Two fibre-optic adapters must be held in the end of a handheld meter's two-part case. Datum: the midpoint between them, on the inner face of their flanges.
- Adapters: centres at x = ±14.5 mm; body 12.8 x 9.4 mm, passing through; flange 22 x 9.4 x 3 mm with holes 18 mm apart for 2 x 8 mm tapping screws. A chain eyelet 0.3 mm thick lies under each outer screw.
- Case: an opening of 56 x 20 mm with 3 mm corners in its 2 mm end wall.
- Ribs of both case halves end at the datum face, at x = ±8 and ±22 mm, from 11 mm above and below the centre outwards. The space from ribs to wall is 2.2 mm deep at the centre, 1.8 mm at 14.5 mm from it, and 29.2 mm high.
- Each adapter is pulled or pushed with 68 N.
- The opening must be closed round the adapters. 20,000 a year.

The case already offers a narrow space between ribs and wall, so the plate is held by its rim and needs no screws to the case. The rim is 64 x 29 mm and 1.85 mm thick, a light wedge where the space narrows to 1.8 mm.

The middle is a shallow tub. Flanges lie on its 2 mm floor, and its sides fill the opening in the wall. Four bosses 6.5 mm deep take the screws, which bite at least 4.7 mm.

Pushed with 68 N, a flange bears on the floor beside its adapter's body, near the ribs at 8 and 22 mm. Two ribs in each case half share the load, about 17 N each. The plate's bending, pushed and pulled, is to be tested. It is injection moulded in ABS with a straight pull, parted under the rim.

The model, in CadQuery:

```python
"""Port plate. A shallow tub; the adapters' flanges lie on z = 0."""

from math import radians, tan
import cadquery as cq

WALL = 2
RIB_DRAFT = 0.6
PLAY = 0.1
PORTS = (-14.5, 14.5)
SC_BODY = (12.8, 9.4)
SC_HOLES = 18
WELL = (56, 20, 3)
PLATE_RIM = (64, 29, 2)
PLATE_RIM_T = 1.85
PLATE_LIP = 1.2
PLATE_BOSS = (4.3, 6.5)
PLATE_PILOT = 1.65
ADAPTER_SCREWS = [x + s * SC_HOLES / 2 for x in PORTS for s in (-1, 1)]


def level(z):
    return cq.Workplane("XY", origin=(0, 0, z))


def rounded(length, width, radius):
    return cq.Sketch().rect(length, width).vertices().fillet(radius)


def posts(places, d, z0, z1, draft=1):
    """Round posts of diameter d at z0, drafted toward z1."""
    height = abs(z1 - z0)
    cone = cq.Solid.makeCone(
        d / 2,
        d / 2 - height * tan(radians(draft)),
        height,
        cq.Vector(0, 0, 0),
        cq.Vector(0, 0, 1 if z1 > z0 else -1),
    )
    return level(z0).pushPoints(places).eachpoint(lambda loc: cone.moved(loc))


screws = [(x, 0) for x in ADAPTER_SCREWS]

plate = level(0).placeSketch(rounded(*PLATE_RIM)).extrude(PLATE_RIM_T)
plate = plate.union(
    level(PLATE_RIM_T)
    .placeSketch(rounded(WELL[0] - 2 * PLAY, WELL[1] - 2 * PLAY, WELL[2]))
    .extrude(WALL)
)
plate = plate.union(
    level(-WALL).placeSketch(rounded(WELL[0], WELL[1] + 1, WELL[2])).extrude(WALL)
)

# the pocket runs out past the top of the plate
plate = plate.cut(
    level(0)
    .placeSketch(
        rounded(
            WELL[0] - 2 * PLATE_LIP - 4 * PLAY,
            WELL[1] - 2 * PLATE_LIP - 4 * PLAY,
            WELL[2] - PLATE_LIP,
        )
    )
    .extrude(PLATE_RIM_T + 2 * WALL, taper=-1)
)

plate = plate.union(posts(screws, PLATE_BOSS[0], -WALL, -PLATE_BOSS[1]))
plate = plate.cut(posts(screws, PLATE_PILOT, 0, -PLATE_BOSS[1], RIB_DRAFT))
plate = plate.cut(
    level(-WALL)
    .pushPoints([(x, 0) for x in PORTS])
    .rect(SC_BODY[0] + 2 * PLAY, SC_BODY[1] + 2 * PLAY)
    .extrude(2 * WALL)
)

result = plate
```
